Spare hose is to hang in a hank from a peg on a column beside a glass-wiping machine. The peg screws onto an M12 stud that stands 24 mm out of a flat, upright block face, 60 mm wide and 80 mm high, and it holds up to 5 kg of hose anywhere along its length without marking it. Four pegs cover a year's machines, and solvent vapour is in the air.

Hose rubs on the peg whenever it is taken off, so I want a smooth, soft surface that does not corrode. Acetal gives that and turns cleanly from bar, with no coating afterwards.

The peg is 25 mm in diameter and 85 mm long, with a 1 mm chamfer at both ends so that no edge cuts the hose. An M12 thread 28 mm deep takes the 24 mm of stud, so the peg's end face meets the block before the stud reaches the bottom.

With 50 N at the tip, the root sees 50 × 85 = 4,250 N mm. Over about 1,450 mm³ for the drilled section, that is 3 N/mm², low enough for acetal under a lasting load.

CAD program (build123d, mm):

```python
"""Hose peg, drawn standing on its threaded end. In use it lies level, with that end (z = 0) against the block."""

import math
from collections import namedtuple
from types import SimpleNamespace as Sizes
from build123d import *

UP = (0, 0, 1)
PITCH = {4: 0.7, 5: 0.8, 6: 1, 8: 1.25, 10: 1.5, 12: 1.75, 16: 2, 20: 2.5}  # ISO 261
DRILL_POINT = 118
Drilled = namedtuple("Drilled", "at along d depth blind tap thread pitch sink sink_depth nut", defaults=(False, 0, 0, 0, 0, 0, 0))


def tapped(m, along, thread, points, blind=False, pitch=0):
    pitch = pitch or PITCH[m]
    return [Drilled(p, along, round(m - pitch + 0.01, 1), thread + 3 * pitch * blind, blind, m, thread, pitch) for p in points]


PEG = Sizes(d=25, length=85, thread=28, stud=40)
PEG_HOLE = tapped(12, UP, PEG.thread, [(0, 0, 0)], blind=True)
STANDING = (Align.CENTER, Align.CENTER, Align.MIN)


def rod(d, at, along, length, mode=Mode.ADD):
    with Locations(Plane(at, z_dir=along)):
        Cylinder(d / 2, length, align=STANDING, mode=mode)


def disc(d, z0, z1, mode=Mode.ADD):
    rod(d, (0, 0, z0), UP, z1 - z0, mode)


def drill(holes):
    for h in holes:
        for d, depth in ((h.d, h.depth), (h.tap, h.thread), (h.sink, h.sink_depth)):
            if d:
                rod(d, h.at, h.along, depth, Mode.SUBTRACT)
        if h.blind:
            with Locations(Plane(Vector(h.at) + Vector(h.along) * h.depth, z_dir=h.along)):
                Cone(h.d / 2, 0, h.d / 2 / math.tan(math.radians(DRILL_POINT / 2)), align=STANDING, mode=Mode.SUBTRACT)


with BuildPart() as part:
    disc(PEG.d, 0, PEG.length)
    chamfer(part.edges().filter_by(GeomType.CIRCLE), 1)
    drill(PEG_HOLE)

result = part.part
```
